- Links shoulder and elbow of a welding robot, on one side of it. Datum: arm upright, shoulder axis and mounting face; "inward" is toward the robot.
- Shoulder reducer's output: spigot 160, 4 deep. Three screw groups 120° apart, one 42° above forward: M12 at radius 66 (±9.5°, ±28.5°), M10 at 43 (±13.5°).
- Elbow axis 760 up, face 13 further inward: spigot 116, 4 deep. Groups of M10 at radius 45 (0, ±25°), one 5° above forward.
- The reducers' cases begin 5.5 inward of these faces, 184 and 132 across. From 24 and 18 inward they are 222 and 160 across.
- Inner side: three steel stop blocks, 32 × 25, on M12. One at radius 147 from the shoulder, 18° behind upright; two at 121 from the elbow, 22° either side of straight down.
- Two 20 mm conduits run along the outside, guarded from spatter.
- Between the conduits stand two M6 posts to tie them to, 185 and 420 up, and an M4 earth screw at 230.
- Over them go a sheet cover and, on it, two clamp plates for the welding cable's saddles. Four M5 screws hold both: 49 forward at 191 and 526 up, 49 back at 239 and 478.
- Each reducer is greased from outside through an M10 × 1 plug: the shoulder's at radius 60, 42° below straight back; the elbow's at 48, 65° above forward.
- A 4 mm gauge pin in each end disc's rim finds the axis's zero: 20° above forward at the shoulder, straight back at the elbow.
- Pads for the user's equipment on the front, 212, 318 and 530 up.
- Shoulder torque: 870 N m steady, 2,740 peak. Stiffness matters most.
- 900 a year.

Stiffness and price point to cast iron. Sand casting at 900 a year gives a closed box, which a milled or welded arm would not give as cheaply.

The middle is about 116 wide and 109 deep. One core hollows it, leaving walls of 10 to 12. An open channel 80 wide runs along the outside for the conduits, and a sheet cover shuts it. The section modulus is about 145 cm³, so the peak torque gives 2,740 / 145 = 19 MPa.

Both ends stay solid round the screw groups. Each screw's head is sunk from outside until 14 of iron remains under it, so short screws do. The end discs are recessed to clear the reducers' cases.

The core is held through two holes in the inner wall, later bored to 45 and plugged. The stop blocks sit in slots 25.1 wide, so the slot's flank takes a blow, not the M12 screw.

The part in FreeCAD (millimetres):

```python
"""Lower arm, upright: x is forward and z up from the shoulder axis. y is inward, from the robot's middle plane; the arm is on the near side, with the shoulder's mounting face at y = -138."""

import math
import FreeCAD as App
import Part
from FreeCAD import Vector

LOWER_ARM = 760
PX = (1, 0, 0)
NX = (-1, 0, 0)
PY = (0, 1, 0)
NY = (0, -1, 0)
NZ = (0, 0, -1)


def pos(x, y, z):
    return App.Placement(Vector(x, y, z), App.Rotation())


def on(point, way, turn=0):
    """A place at the point with its z along the way; its x is the link's x, or y where the way runs along x."""
    x, z = Vector(*(PY if way[0] else PX)), Vector(*way)
    rotation = App.Rotation(x, z.cross(x), z, "ZXY")
    return App.Placement(Vector(*point), rotation * App.Rotation(Vector(0, 0, 1), turn))


def polar(r, angle, about=(0, 0)):
    return about[0] + r * math.cos(math.radians(angle)), about[1] + r * math.sin(math.radians(angle))


def spoke(angle, x=0, z=0):
    """A link's frame on the cross axis through (x, z), with its x turned to the angle from upright."""
    return App.Placement(Vector(x, 0, z), App.Rotation(Vector(0, 1, 0), angle - 90))


def groups_of(r, angles):
    """Three like groups of screws, between the three cranks of a cycloidal reducer."""
    return [polar(r, group + angle) for group in (0, 120, 240) for angle in angles]


def grid_of(us, vs):
    return [(u, v) for u in us for v in vs]


def box_of(u0, u1, v0, v1, r):
    return [(u0, v0, r), (u1, v0, r), (u1, v1, r), (u0, v1, r)]


DRAFT = 1.5
STOCK = 3
LEAD_IN = 0.5
WIDE_PLAY = 0.1
PITCH = {3: 0.5, 4: 0.7, 5: 0.8, 6: 1, 8: 1.25, 10: 1.5, 12: 1.75, 16: 2}
CLEAR = {3: 3.4, 4: 4.5, 5: 5.5, 6: 6.6, 8: 9, 10: 11, 12: 13.5}
BIG = dict(output=160, od=222, bolts=((12, 66, (-28.5, -9.5, 9.5, 28.5)), (10, 43, (-13.5, 13.5))))
SMALL = dict(output=116, od=160, bolts=((10, 45, (-25, 0, 25)),))
CARRIER_PILOT = 4
CARRIER_GRIP = 14
STOP_BAR = 25
PAD_LENGTH = 32
ZERO_PIN, ZERO_DEPTH = 4, 6
L_FACE = -138
L_BLOCK_R, L_BLOCK_ANGLE = 147, -18  # the shoulder's stop block: radius from the shoulder axis, and angle from upright
L_ZERO = 70
ARM_PARTING, ARM_INSIDE, ARM_COVER_Y = -131.5, -96, -197
SHOULDER_DISC_R, SHOULDER_DISC_Y, ELBOW_DISC_R, ELBOW_DISC_Y = 122, -165, 89, -150
BEAM = [(15, -116, 116, -158, -101, 10), (70, -104, 104, -178, -99, 10), (150, -72, 72, -200, -94, 9), (250, -60, 60, -200, -88, 9), (400, -58, 58, -200, -88, 9),
        (545, -58, 58, -200, -92, 9), (635, -66, 68, -172, -97, 9), (700, -76, 78, -150, -99, 9), (755, -82, 82, -140, -100, 7)]
CHANNEL_X, CHANNEL_Y, COVER_SPAN = 40, -163, (155, 542)
L_GROUPS, U_GROUPS = -42, 115  # how the bolt groups are turned
U_FACE = -125
ARM_COVER = on((0, ARM_COVER_Y, 0), NY)
CLAMP_PLATES, CLAMP_X, SADDLE_SCREWS = (217, 500), -68, grid_of((-19, 19), [0])
PLATE_SCREW, PLATE_CLAMP = (49, -26), (CLAMP_X, 22)  # on the lower plate; the upper one is turned over
CHANNEL_POSTS = [(0, 185), (0, 420)]  # the upper one stands back from the cover's end, so that the elbow's loops can give in the channel
ARM_EARTH = on((0, CHANNEL_Y + 1, 230), NY)
CORE_HOLES, CORE_PLUG = (260, 480), 45
BLOCK_Y = -103
U_BLOCK_R = 121
U_BLOCK_SPREAD = 22
BLOCKS = [spoke(L_BLOCK_ANGLE) * on((L_BLOCK_R, BLOCK_Y, 0), PY), *(spoke(180 + side * U_BLOCK_SPREAD, 0, LOWER_ARM) * on((U_BLOCK_R, BLOCK_Y, 0), PY) for side in (-1, 1))]
L_CARRIER, U_CARRIER = on((0, L_FACE, 0), PY, L_GROUPS), on((0, U_FACE, LOWER_ARM), PY, U_GROUPS)
L_PORT, U_PORT = -60, -48  # from their axes; a groove in the carrier's seat leads from each to the reducer's bore
ARM_PLUGS = [L_CARRIER * on((L_PORT, 0, SHOULDER_DISC_Y - L_FACE), NZ), U_CARRIER * on((U_PORT, 0, ELBOW_DISC_Y - U_FACE), NZ)]


def outline(corners, plane=App.Placement()):
    """A wire on the plane from corners (u, v) or (u, v, radius)."""
    points, ends, edges = [plane.multVec(Vector(c[0], c[1], 0)) for c in corners], [], []
    for k, p in enumerate(points):
        r = corners[k][2] if len(corners[k]) > 2 else 0
        if not r:
            ends.append((p, None, p))
            continue
        a, b = (points[k - 1] - p).normalize(), (points[(k + 1) % len(points)] - p).normalize()
        half = math.acos(max(-1, min(1, a.dot(b)))) / 2
        ends.append((p + a * (r / math.tan(half)), p + (a + b).normalize() * (r / math.sin(half) - r), p + b * (r / math.tan(half))))
    for (first, middle, last), following in zip(ends, ends[1:] + ends[:1]):
        if middle is not None:
            edges.append(Part.Arc(first, middle, last).toShape())
        if (following[0] - last).Length > 1e-6:
            edges.append(Part.LineSegment(last, following[0]).toShape())
    return Part.Wire(edges)


def side_view(y):
    """The plane at y in which u is x and v is z; it looks toward the near side."""
    return on((0, y, 0), NY)


def prism(plane, corners, start, end):
    face = Part.Face(outline(corners, plane * pos(0, 0, start)))
    return face.extrude(plane.Rotation.multVec(Vector(0, 0, end - start)))


def drafted(plane, corners, height, edge, draft=DRAFT):
    """A body on four square corners that narrows from the plane to the height, its far edges rounded."""
    inset = abs(height) * math.tan(math.radians(draft))
    mid_u, mid_v = sum(c[0] for c in corners) / 4, sum(c[1] for c in corners) / 4
    far = [(u - math.copysign(inset, u - mid_u), v - math.copysign(inset, v - mid_v), r - inset) for u, v, r in corners]
    body = Part.makeLoft([outline(corners), outline(far, pos(0, 0, height))], True, True)
    body = body.makeFillet(edge, [e for e in body.Edges if abs(e.CenterOfMass.z - height) < 1e-3])
    return body.transformed(plane.toMatrix())


def revolved(corners, place=App.Placement()):
    face = Part.Face(outline(corners, side_view(0)))
    return face.revolve(Vector(0, 0, 0), Vector(0, 0, 1), 360).transformed(place.toMatrix())


def rod(d, start, end, place):
    return Part.makeCylinder(d / 2, end - start, Vector(0, 0, start)).transformed(place.toMatrix())


def even(rows, count):
    """Rows at even steps, on curves that pass through the given ones and never overshoot them."""
    steps = [b[0] - a[0] for a, b in zip(rows, rows[1:])]
    rates = [[(v - u) / h for u, v in zip(a, b)] for a, b, h in zip(rows, rows[1:], steps)]
    slopes = [rates[0], *([2 * p * q / (p + q) if p * q > 0 else 0 for p, q in zip(a, b)] for a, b in zip(rates, rates[1:])), rates[-1]]
    for i in range(count):
        s, k = i * sum(steps) / (count - 1), 0
        while k < len(steps) - 1 and s > steps[k]:
            s, k = s - steps[k], k + 1
        t, h = s / steps[k], steps[k]
        yield [(1 + 2 * t) * (1 - t) ** 2 * a + t * (1 - t) ** 2 * h * p + t * t * (3 - 2 * t) * b + t * t * (t - 1) * h * q
               for a, b, p, q in zip(rows[k], rows[k + 1], slopes[k], slopes[k + 1])]


def flowing(rows, parting=None, count=12):
    """A smooth loft through rounded sections. With a parting, its flanks lean in from that y by the draft."""
    sections = []
    for station, u0, u1, y0, y1, r in even(rows, count):
        corners = box_of(u0, u1, y0, y1, r)
        if parting is not None:
            a, b = (abs(y - parting) * math.tan(math.radians(DRAFT)) for y in (y0, y1))
            corners = [(u0 + a, y0, r), (u1 - a, y0, r), (u1, parting), (u1 - b, y1, r), (u0 + b, y1, r), (u0, parting)]
        sections.append(outline(corners, pos(0, 0, station)))
    return Part.makeLoft(sections, True, False, False, 8)


def mouths(place, z=0, side=1, spots=((0, 0),)):
    turn = App.Placement(Vector(0, 0, 0), App.Rotation(Vector(1, 0, 0), 0 if side > 0 else 180))
    return [place * pos(u, v, z) * turn for u, v in spots]


def placed(tool, at):
    """The tool at each of the mouths."""
    return [tool.transformed(mouth.toMatrix()) for mouth in at]


def drilled(at, d, depth):
    return placed(Part.makeCylinder(d / 2, depth, Vector(0, 0, -depth)), at)


def tapped(at, d, depth, through=False, pitch=0):
    r, pitch = d / 2, pitch or PITCH[d]
    floor = [(0, -depth)]
    if not through:
        floor = [(r - pitch / 2, -depth), (r - pitch / 2, -depth - 2 * pitch), (0, -depth - 2 * pitch)]
    return placed(revolved([(0, 0), (r, 0), (r, -depth), *floor]), at)


def bored(at, d, depth, fit=False, lift=0):
    """A round pocket. lift: how far metal may stand above the mouth."""
    r = d / 2
    mouth = [(r + LEAD_IN, 0), (r, -LEAD_IN)] if fit else [(r, lift)]
    return placed(revolved([(0, mouth[0][1]), *mouth, (r, -depth), (0, -depth)]), at)


def faced(at, size, lift=2 * STOCK):
    """A flat inside a diameter or an outline."""
    if isinstance(size, list):
        return placed(prism(App.Placement(), size, 0, lift), at)
    return bored(at, size, 0, lift=lift)


def shifted(spots, *centres):
    return [(s[0] + u, s[1] + v, *s[2:]) for u, v in centres for s in spots]


def lower_arm_skin():
    low, high = COVER_SPAN
    # the conduits' way, which opens out over both hubs
    flank = [(135, -10, 0), (88, 66, 150), (CHANNEL_X, low + 12, 120), (CHANNEL_X, high + 20, 200), (62, 700, 200), (95, 770, 0)]
    channel = Part.makeLoft([outline([(side * (x + lean), z, r) for side in (1, -1) for x, z, r in flank[::side]], side_view(y))
                             for y, lean in ((-138, -1), (-208, 2))], True, True)
    channel = channel.common(prism(on((0, 0, 0), PX), [(CHANNEL_Y, -30), (CHANNEL_Y, high + 10, 150), (-141, 660, 150), (-141, 790), (-220, 790), (-220, -30)], -160, 160))
    skin = flowing(BEAM, parting=ARM_PARTING, count=24).cut(channel)
    for z, r, face, drive, seat in ((0, SHOULDER_DISC_R, SHOULDER_DISC_Y, BIG, L_FACE), (LOWER_ARM, ELBOW_DISC_R, -143, SMALL, U_FACE)):
        hub, skirt, floor = on((0, 0, z), PY, 90 if z == 0 else -90), drive["od"] / 2 + 2.5, seat + CARRIER_PILOT + STOCK
        skin = skin.fuse(revolved([(0, face), (r - 1, face, 11), (r, ARM_PARTING), (r - 1, ARM_INSIDE, 2), (0, ARM_INSIDE)], hub))
        skin = skin.cut(revolved([(0, floor), (skirt, floor, 2), (skirt + 1.5, ARM_INSIDE + 15), (0, ARM_INSIDE + 15)], hub))
    skin = skin.fuse(drafted(side_view(-138), [(-63, LOWER_ARM - 58, 24), (63, LOWER_ARM - 58, 24), (63, LOWER_ARM + 63, 60), (-63, LOWER_ARM + 63, 60)],
                             -ELBOW_DISC_Y - 138, edge=3, draft=8))
    for z in (212, 318, 530):  # pads for the user's equipment
        plane, corners = side_view(ARM_PARTING), box_of(45, 71 if z < 250 else 66, z - 15, z + 15, 7)
        skin = skin.fuse(drafted(plane, corners, 7, edge=4).fuse(drafted(plane, corners, -31, edge=4)))
    return skin.removeSplitter()


def carrier_seat(place, size, rim):
    """Face, pilot and screw holes for the carrier of a cycloidal reducer."""
    tools = faced(mouths(place, CARRIER_PILOT), rim) + bored(mouths(place, CARRIER_PILOT), size["output"], CARRIER_PILOT, fit=True)
    for m, r, angles in size["bolts"]:
        tools += drilled(mouths(place, 0, 1, groups_of(r, angles)), CLEAR[m], CARRIER_GRIP + 4)
    return tools


def zero_holes(*at):
    return drilled(at, ZERO_PIN, ZERO_DEPTH)


def plate_spots(spot):
    """Where a spot of the two clamp plates lies on the arm."""
    return [(spot[0], z + side * spot[1]) for z, side in zip(CLAMP_PLATES, (1, -1))]


ARM_COVER_SCREWS = plate_spots(PLATE_SCREW) + plate_spots(shifted([PLATE_CLAMP], SADDLE_SCREWS[1])[0])
CORE_SEATS = [on((0, -90, z), PY) for z in CORE_HOLES]
ARM_FIXTURE = drilled(mouths(ARM_COVER, ARM_COVER_Y - CHANNEL_Y, 1, grid_of((-11, 11), CORE_HOLES)), 6.6, 11)
LOWER_ARM_CUTS = [
    *ARM_FIXTURE,
    *carrier_seat(L_CARRIER, BIG, BIG["od"] + 1), *carrier_seat(U_CARRIER, SMALL, SMALL["od"] + 1),
    *faced(CORE_SEATS, CORE_PLUG + 8), *bored(CORE_SEATS, CORE_PLUG, 8, fit=True),
    *faced(BLOCKS, box_of(-PAD_LENGTH / 2 - 4, PAD_LENGTH / 2 + 4, -(STOP_BAR + WIDE_PLAY) / 2, (STOP_BAR + WIDE_PLAY) / 2, 4), lift=14), *tapped(BLOCKS, 12, 21),
    *zero_holes(spoke(L_ZERO) * on((SHOULDER_DISC_R, -138, 0), PX), on((-ELBOW_DISC_R, -128, LOWER_ARM), NX)),
    *(tool for place, size, face in ((L_CARRIER, BIG, SHOULDER_DISC_Y - L_FACE), (U_CARRIER, SMALL, ELBOW_DISC_Y - U_FACE)) for m, r, angles in size["bolts"]
      for tool in bored(mouths(place, face, -1, groups_of(r, angles)), 1.5 * m + 2.5, -face - CARRIER_GRIP, lift=2)),
    *tapped(ARM_PLUGS, 10, 14, pitch=1), *drilled(ARM_PLUGS, 9, L_FACE - SHOULDER_DISC_Y),
    *(tool for place, port in ((L_CARRIER, L_PORT), (U_CARRIER, U_PORT)) for tool in faced(mouths(place, -3), box_of(port - 6, -4, -6, 6, 5), lift=3)),
    *faced(mouths(ARM_COVER), box_of(-110, 110, 122, 578, 25)), *tapped(mouths(ARM_COVER, 0, 1, ARM_COVER_SCREWS), 5, 12),
    *faced(mouths(ARM_COVER, ARM_COVER_Y - CHANNEL_Y - 1, 1, CHANNEL_POSTS), 16),
    *tapped(mouths(ARM_COVER, ARM_COVER_Y - CHANNEL_Y - 1, 1, CHANNEL_POSTS), 6, 11, through=True),
    *faced([ARM_EARTH], 26), *tapped([ARM_EARTH], 4, 11, through=True)]


def lower_arm_room():
    room = flowing([(172, -56, 56, -153, -104, 8), (250, -49, 49, -153, -100, 8), (400, -47, 47, -153, -100, 8), (545, -47, 47, -152, -102, 8), (615, -53, 54, -140, -106, 8)])
    return room.fuse([rod(CORE_PLUG - 6, -20, 10, seat) for seat in CORE_SEATS])


skin = lower_arm_skin()
room = lower_arm_room()

result = skin.cut(room).cut(LOWER_ARM_CUTS).removeSplitter()
Part.show(result)
```
